This is the outer body of a robot joint, and it carries the next link on its side. Heights run along the joint axis from the output seam. A bearing ring of 100 mm diameter fills 9 to 24 mm. A gear case with a 78 mm pilot sits at 30 mm, and twelve M4 on an 89 mm circle clamp the two together. A 3 mm pin in the gear case, on a 94 mm circle at 188 degrees from the side face, clocks it in the body. Below the bearing turns a 112 mm flange with a lip seal. A motor of 102 mm diameter enters from the rear, where a cap closes the body at 138 mm with four M3 on 111 mm. The side face lies 65 mm from the axis, centred at height 74 mm, with an 84 mm pilot, twelve M4 threads and a 4 mm pin on 99 mm. Wires pass between both bores. Notches at both seams show the pose in which the axes are set, which for most of them is not zero. A key must reach twelve M4 screws on a 99 mm circle in front of the bearing. They are captive, and when undone their 7 mm heads draw back to a height of 17 mm. Peak torque is 150 N m, or 286 N m when a brake is forced. People touch it, and it must keep out splashes. Yearly need: 9,000.

Nine thousand a year pays for a die, so the body is an A356 gravity casting, milled on its seats and painted. The cavity is 109 mm across behind a 103 mm mouth. A steel core could not be drawn out of that, so a sand core forms it.

The barrel is 118 mm across with a 4.5 mm wall. At 286 N m its plain section sees 286,000 / (2π × 56.8² × 4.5) = 3 MPa, which leaves ample room for the higher stress beside the side opening.

A 6 mm web separates bearing and gear case, and the clamping screws pass through it. Twelve 4.5 mm bores through the web and the edge of the bearing seat let the long key through. From 9 to 17 mm they are widened to 8 mm, for the heads of the undone screws. In front, a skirt bored to 112.4 mm gives the seal its running face.

The side branch has a collar 13 mm thick, enough for M4 threads 9.8 mm deep. It flows into the barrel in a blend, wide on the shoulders and tighter in the crotches, which leaves no sharp corner for hands or for stress.

The part in build123d (millimetres):

```python
"""Large housing."""

import math
from collections import namedtuple
from types import SimpleNamespace
from build123d import *

LEAD = 0.5  # lead-in chamfer
TUBE_PLAY = 0.005  # a side: the cable tube is ground to g6 for the ground bores of output bearing and flexspline
DOWEL_PLAY, DOWEL_GRIP = 0.03, 0.02  # reamed over and under the pin
SEAM = 1
CAST_STOCK, CAST_FILLET = 1.2, 2
MARK = 1.5
MARK_LENGTH = 2.5
HOUSING_MARKS = (0, 180)
Thread = namedtuple("Thread", "pitch core clear head key sink sunk")
METRIC = {2: Thread(0.4, 1.6, 2.4, 3.8, 1.5, 4.4, 2.3), 2.5: Thread(0.45, 2.05, 2.9, 4.5, 2, 5, 2.8), 3: Thread(0.5, 2.5, 3.4, 5.5, 2.5, 6, 3.3), 4: Thread(0.7, 3.3, 4.5, 7, 3, 8, 4.4),
          5: Thread(0.8, 4.2, 5.5, 8.5, 4, 9.5, 5.4), 6: Thread(1, 5, 6.6, 10, 5, 11, 6.5), 8: Thread(1.25, 6.8, 9, 13, 6, 15, 8.6)}
Ring = namedtuple("Ring", "m length count pcd start")  # a circle of screws or pins
Bearing = namedtuple("Bearing", "name bore outside width")
Plug = namedtuple("Plug", "poles pitch length height walls pins", defaults=(1.5, 0))  # on a board; pins: how far these stand behind its middle
Pads = namedtuple("Pads", "poles pitch hole lane")  # a row of plated holes that wires are soldered into
Coupler = namedtuple("Coupler", "name poles pitch amps length width height nose latch")  # a mated pair of crimp housings, wire to wire
NOTCH_DEPTH = 5
SCREW_RETREAT = 1
BEARING_WALL = 3
BOARD = 1.6
WIRE_GAP = 0.2
POWER, BUS = Coupler("Power", 2, 8, 30, 42, 16, 8.5, 8, 0), Coupler("Bus", 6, 3, 10, 25, 10, 8.5, 6, 2.5)  # sizes of Powerpole 30 and of Micro-Fit+ 2 x 3
CAP_SCREW_SEAT = 1.7


def joint_size(**given):
    """The stack of one size of joint, worked out from its parts."""
    s = SimpleNamespace(**given)
    s.flange_r = s.skirt_r - 0.2
    s.race_z = s.flange + 1
    s.web_z = s.race_z + s.race_width
    s.case_z = s.web_z + s.web
    s.gear_top = s.web_z + s.cup_height
    s.spline_z = s.gear_top - s.spline_width
    s.carrier_z = s.spline_z + s.spline_seat
    s.seal_z = s.gear_top + 1
    s.front_z = s.seal_z + s.seal.width + 0.5
    s.floor_z = s.front_z + s.bearing.width
    s.drum_z = s.floor_z + 2
    s.rotor_z = s.drum_z - s.overhang
    s.stack_z = s.rotor_z + 1
    s.rotor_top = s.rotor_z + s.rotor
    s.drum_top = s.rotor_top - s.overhang
    s.rear_z = s.drum_top + 1
    s.wave_z = s.rear_z + s.bearing.width
    s.bearing_boss_r = s.bearing.outside / 2 + BEARING_WALL
    s.roof_z = s.rotor_top + 1
    s.motor_top = max(s.plate_top, s.deck_z)
    s.carrier_top = s.deck_z - 7
    s.coil_r = (s.gap_r + 1.3, s.stator_r - s.stator_rim)
    s.trough_r = (s.coil_r[0] - 1.5, s.coil_r[1] + 1)
    head = METRIC[s.spline.m].head
    s.head_trough_r = ((s.spline.pcd - head) / 2 - 0.85, (s.spline.pcd + head) / 2 + 0.15)
    s.head_trough_top = s.gear_top + s.spline.m + 0.6
    s.coil_z = (s.stack_z - s.coil, s.stack_z + s.stack + s.coil)
    s.tube_r = s.boss_bore_r - TUBE_PLAY
    s.pad_r = s.r - (s.cap.pcd - METRIC[s.cap.m].clear) / 2 + 0.6
    s.board_z = s.deck_z + s.post_height
    s.board_top = s.board_z + BOARD
    s.wire_r = s.case_r - NOTCH_DEPTH / 2
    s.plug_r = s.wire_r - s.bend - 0.5
    s.groove_z = s.flange / 2 + 0.8
    s.flutes = s.link._replace(pcd=2 * s.case_r)
    s.head_room_z = SCREW_RETREAT + s.link.length + s.link.m
    s.lane = s.wire + WIRE_GAP
    s.plate = Ring(3, 12, 2, s.tie.pcd, 33)
    s.case_dowel = Ring(3, 8, 1, s.tie.pcd, s.case_dowel_way)
    s.link_seat = s.flange - METRIC[s.link.m].sunk
    s.race_seat = s.race_z + METRIC[s.race.m].sunk
    s.hub_seat = s.web_z - METRIC[s.hub.m].sunk
    s.cup_seat = s.web_z + s.boss + s.washer
    s.link_depth = thread_depth(s.link, s.link_seat)
    s.race_depth = thread_depth(s.race, s.case_z - s.race_seat)
    s.spline_depth = thread_depth(s.spline, s.spline_width)
    s.tie_depth = thread_depth(s.tie, s.deck_z - s.carrier_z)
    s.plate_depth = thread_depth(s.plate, s.deck_z - s.carrier_top)
    s.cap_depth = thread_depth(s.cap, CAP_SCREW_SEAT)
    s.cup_depth = thread_depth(s.cup, s.boss + s.washer)
    s.branch_face = Location(Plane((s.branch, 0, s.out), x_dir=(0, 0, 1), z_dir=(1, 0, 0)))
    return s


def thread_depth(ring, grip):
    """The tap goes two pitches past the screw's tip."""
    return round(ring.length - grip + 2 * METRIC[ring.m].pitch, 1)


LARGE = joint_size(
    name="Large", rated=126, peak=150,
    r=59, out=74, rim=138, branch=65, branch_mark=0, lid_r=48, cap=Ring(3, 8, 4, 111, 45),
    wall=4.5, mouth_r=51.5, rim_depth=11, collar=13, skirt_r=56.2, web=6, web_r=39,  # housing
    flange=8, pilot_r=42, pilot=3, groove_r=54.5, groove=2.8, key_bore=4.5, link=Ring(4, 12, 12, 99, 15), dowel=Ring(4, 10, 1, 99, 180),  # output flange
    race_r=50, race_width=15, roller_r=35, roller=4, recess_r=20, recess=3, race=Ring(4, 25, 12, 89, 0), hub=Ring(5, 18, 12, 52, 2.5),  # crossed roller bearing
    pitch_d=63.5, spline_r=42.5, spline_width=10, cup_height=32, boss_r=20, boss_bore_r=10, boss=5, spline=Ring(4, 16, 16, 75, 0), cup=Ring(5, 16, 8, 30, 0),  # gear, size 25
    washer=2, case_r=51, case_bore_r=33.3, spline_seat=6, plate_top=102, deck_z=104, tie=Ring(4, 60, 4, 94, 53), case_dowel_way=188,  # gear case and motor carrier
    stator_r=42.5, stack=26, coil=5.5, gap_r=31.5, stator_rim=2.2, rotor=28, rotor_bore_r=25.5, overhang=3.5,  # motor 85 x 26
    bearing=Bearing("6805", 25, 37, 7), steady=Bearing("6703", 17, 23, 4), seal=Bearing("G", 25, 32, 4), wave=Bearing("wave", 31, 36.6, 0.5),
    end_r=12, flats=22.8, shaft_bore_r=10.25, tube_bore_r=7.5,  # rotor shaft and cable tube
    brake_r=34, disc_r=26, brake=Ring(3, 16, 3, 58, 30), outer_track=(19, 24), inner_track=(10, 15),  # brake and encoders
    post=Ring(3, 5, 3, 93, 66), post_height=22, board_r=50.5, board_bore_r=8, motor_way=124, motor_plug=Plug(3, 3.5, 20, 5.2, pins=8.5), phase=2,  # drive board, with a plug of size MR30
    tail_r=38, pads=(Pads(2, 5, 2.3, -2.5), Pads(4, 2, 0.9, 7)), wire=2.6, bend=8, loop_r=37.5, couplers={POWER: 22.5, BUS: -18.5})  # harness
FLIP = Rot(180, 0, 0)
UP, DOWN = (Align.CENTER, Align.CENTER, Align.MIN), (Align.CENTER, Align.CENTER, Align.MAX)


def polar(radius, angle):
    return radius * math.cos(math.radians(angle)), radius * math.sin(math.radians(angle))


def angles(ring):
    return [ring.start + k * 360 / ring.count for k in range(ring.count)]


def spots(ring, z, under=False):
    """The places of a circle of screws on a face, with z pointing out of the work."""
    return [Pos(*polar(ring.pcd / 2, a), z) * Rot(180 * under, 0, 0) for a in angles(ring)]


def broken(profile):
    """The corners of a profile; a third number is the chamfer there."""
    corners = []
    for before, (r, z, *size), after in zip([profile[-1], *profile], profile, [*profile[1:], profile[0]]):
        if not size:
            corners.append((r, z))
            continue
        for other in (before, after):
            share = size[0] / math.dist((r, z), other[:2])
            corners.append((r + (other[0] - r) * share, z + (other[1] - z) * share))
    return corners


def half_section(profile):
    with BuildSketch(Plane.XZ) as sketch:
        with BuildLine():
            Polyline(*broken(profile), close=True)
        make_face()
    return sketch.sketch


def closed_curve(points):
    return Wire([Edge.make_spline(points, periodic=True, parameters=list(range(len(points) + 1)))])


def drilled(places, d, depth):
    with Locations(*places):
        Cylinder(d / 2, depth, align=DOWN, mode=Mode.SUBTRACT)


def tapped(places, m, depth):
    """Blind threads, drilled two pitches deeper."""
    drilled(places, m, depth)
    drilled(places, METRIC[m].core, depth + 2 * METRIC[m].pitch)


def marks(s, at, *ways):
    return [at * Pos(*polar(s.r + 0.1 * MARK, way)) for way in ways]


def link_face(s, at, mark):
    """Pilot bore, threads and dowel hole for an output flange or an arm flange, and the notch by which the axis is set."""
    drilled(marks(s, at, mark), MARK, MARK_LENGTH)
    pilot = [(0, 0), (s.pilot_r + LEAD, 0), (s.pilot_r, -LEAD), (s.pilot_r, -s.pilot - 1), (0, -s.pilot - 1)]
    revolve(at * half_section(pilot), at.z_axis, mode=Mode.SUBTRACT)
    tapped([at * p for p in spots(s.link, 0)], s.link.m, s.link_depth)
    drilled([at * p for p in spots(s.dowel, 0)], s.dowel.m - DOWEL_GRIP, s.dowel.length / 2 + 1.5)


BLEND_POINTS, BLEND_ROWS, BLEND_SPREAD, BLEND_PULL = 48, 7, 0.16, 0.35


def branch_body(s):
    """The branch, which flows out of the barrel: tight in the crotches, wide on the shoulders."""
    rows = [[] for _ in range(BLEND_ROWS)]
    for k in range(BLEND_POINTS):
        across, along = polar(1, 90 + k * 360 / BLEND_POINTS)
        waist = s.r - 0.8
        crease = Vector(math.sqrt(s.r**2 - (waist * across) ** 2), waist * across, waist * along)
        width = s.branch - s.r - 1 + BLEND_SPREAD * s.r * (2 * across * along) ** 2 + 2 * across**2
        foot = crease + Vector(-waist * across**2 / crease.X, across, along).normalized() * width
        sunk = (s.r - 0.25) / math.hypot(foot.X, foot.Y)
        foot, lip = Vector(foot.X * sunk, foot.Y * sunk, foot.Z), Vector(s.branch, s.r * across, s.r * along)
        near = crease + (foot - crease) * BLEND_PULL
        far = crease + (lip - crease).normalized() * width * BLEND_PULL + (lip - crease) * 0.1
        for i, row in enumerate(rows):
            t = i / (BLEND_ROWS - 1)
            row.append(foot * (1 - t) ** 3 + near * 3 * t * (1 - t) ** 2 + far * 3 * t * t * (1 - t) + lip * t**3)
    rows.insert(0, [Vector(-5, 0.8 * p.Y, 0.8 * p.Z) for p in rows[-1]])
    root, *wires = [closed_curve([p + (0, 0, s.out) for p in row]) for row in rows]
    return Solid(Shell([*Shell.make_loft(wires).faces(), *Shell.make_loft([root, wires[0]], True).faces(), Face(root), Face(wires[-1])]))


def housing_skin(s, stock=0):
    branch = branch_body(s)
    with BuildPart() as skin:
        with BuildSketch(Plane.XY.rotated((0, 0, 180)).offset(SEAM - stock)):
            Circle(s.r)
        extrude(amount=s.rim - SEAM + 2 * stock)
        add(branch)
    return skin.part


def housing_room(s):
    """What the sand core forms between web, rim and branch collar"""
    low, high = s.case_z + CAST_STOCK, s.rim - s.rim_depth
    with BuildPart() as room:
        Cylinder(s.r - s.wall, s.rim, rotation=(0, 0, 180), align=UP)
        with Locations(s.branch_face):
            Cylinder(s.r - s.wall - 1, s.branch, align=DOWN)
        with Locations((s.branch - s.collar, 0, low)):
            Box(3 * s.r, 3 * s.r, high - low, align=(Align.MAX, Align.CENTER, Align.MIN), mode=Mode.INTERSECT)
        fillet(room.faces().filter_by(GeomType.PLANE).edges(), CAST_FILLET)
        with Locations(s.branch_face):
            Cylinder(s.pilot_r - CAST_STOCK, s.collar + 1, align=DOWN)
    return room.part


def housing_bores(s):
    """Skirt, bearing seat, web, gear case seat and mouth"""
    return [(0, SEAM), (s.skirt_r + LEAD, SEAM), (s.skirt_r, SEAM + LEAD), (s.skirt_r, s.race_z), (s.race_r, s.race_z, LEAD), (s.race_r, s.web_z),
            (s.web_r, s.web_z), (s.web_r, s.case_z), (s.mouth_r, s.case_z), (s.mouth_r, s.rim), (0, s.rim)]


s = LARGE

skin, room = housing_skin(s), housing_room(s)
with BuildPart() as housing:
    add(skin)
    add(room, mode=Mode.SUBTRACT)
    revolve(half_section(housing_bores(s)), Axis.Z, mode=Mode.SUBTRACT)
    drilled(spots(s.race, s.case_z), METRIC[s.race.m].clear, s.web)
    drilled(spots(s.case_dowel, s.case_z), s.case_dowel.m + DOWEL_PLAY, s.web)
    drilled(spots(s.link, s.race_z, True), s.key_bore, s.case_z + CAST_STOCK - s.race_z)
    if s is LARGE:  # the heads of the undone flange screws reach past the bearing's seat
        drilled(spots(s.link, s.race_z, True), METRIC[s.link.m].sink, s.head_room_z - s.race_z)
    tapped(spots(s.cap, s.rim), s.cap.m, s.cap_depth)
    drilled(marks(s, Pos(0, 0, SEAM) * FLIP, *HOUSING_MARKS), MARK, MARK_LENGTH)
    link_face(s, s.branch_face, s.branch_mark)

result = housing.part
```
